- Carries a motor's magnet ring on a standing hollow spindle, and presses a wave washer on a bearing.
- Datum: the bearing's inner ring face; distances run away from it along the spindle.
- Spindle: 14.98 mm across, ending at 10.7 mm. A circlip for a 15 mm shaft has its near face at 8 mm, and its lugs reach a 21.5 mm circle.
- Wave washer: 20 x 15.4 mm, 1.2 mm high at its working load of 35 N.
- Magnet ring: bore 26 mm, from 0.5 to 12.5 mm. It runs with an air gap of 0.6 mm to the stator.
- Leads leave the spindle's end and bend sideways beyond 15 mm, where the room ends.
- Torque: 0.18 N m at the peak.
- Quantity: 4,000 a year.

With an air gap of only 0.6 mm the magnets must run true to the spindle. I turn the hub from free-cutting steel and finish the bore, the magnet seat and the washer's face in one chucking.

The bore is 15.02 mm and the seat 25.96 mm, which leaves 0.04 mm for adhesive at each. The torque is small: 0.18 N m at a radius of 7.5 mm is 24 N round the bore, an easy load for a bond.

The hub starts at 1.2 mm, the washer's working height, so seating it sets the preload. The washer pushes it back against the circlip, which lies in a recess 23 mm across and 6 mm deep, clear of the lugs. A 28 mm collar at the far end stops the magnet ring at 12.5 mm. The recess's mouth is chamfered, since the leads bend past it.

CAD program (OpenSCAD, mm):

```openscad
// Rotor hub. Bonded on the spindle, it carries the magnets and presses the wave washer on the inner bearing.
//
// z runs along the spindle toward the bearing, whose inner ring face is at z = 44: the brief's distances are 44 - z.

$fn = 96;

TILT_MOTOR_BORE = 26;
MAGNET_OVERHANG = 2;
ROTOR_BOND = 0.04;
JOURNAL_BOND = 0.02;  // the spindles slide through their bearings by hand, and are bonded while the wave washer presses
TILT_BEARING_BORE = 15;
TILT_WAVE_HIGH = 1.2;
LEAD = 0.3;  // lead-in chamfer
TILT_STATOR_Y = 33.5;
TILT_INNER_Y = 44;
ROTOR_HUB_Y = 30;
ROTOR_HUB_D = 28;
ROTOR_HUB_RECESS = 23;
ROTOR_HUB_FLOOR = 36;

TILT_WAVE_Y = TILT_INNER_Y - TILT_WAVE_HIGH;
TILT_ROTOR_Y = TILT_STATOR_Y - MAGNET_OVERHANG;

module rotor_hub_profile() {
    bore = (TILT_BEARING_BORE - JOURNAL_BOND + ROTOR_BOND) / 2;
    seat = (TILT_MOTOR_BORE - ROTOR_BOND) / 2;
    collar = ROTOR_HUB_D / 2;
    recess = ROTOR_HUB_RECESS / 2;
    low = TILT_ROTOR_Y;

    polygon([
        [bore, ROTOR_HUB_FLOOR],
        [recess, ROTOR_HUB_FLOOR],
        [recess, ROTOR_HUB_Y + 2 * LEAD],
        [recess + 2 * LEAD, ROTOR_HUB_Y],
        [collar - 2 * LEAD, ROTOR_HUB_Y],
        [collar, ROTOR_HUB_Y + 2 * LEAD],
        [collar, low],
        [seat, low],
        [seat, TILT_WAVE_Y - LEAD],
        [seat - LEAD, TILT_WAVE_Y],
        [bore + LEAD, TILT_WAVE_Y],
        [bore, TILT_WAVE_Y - LEAD]
    ]);
}

rotate_extrude()
    rotor_hub_profile();
```
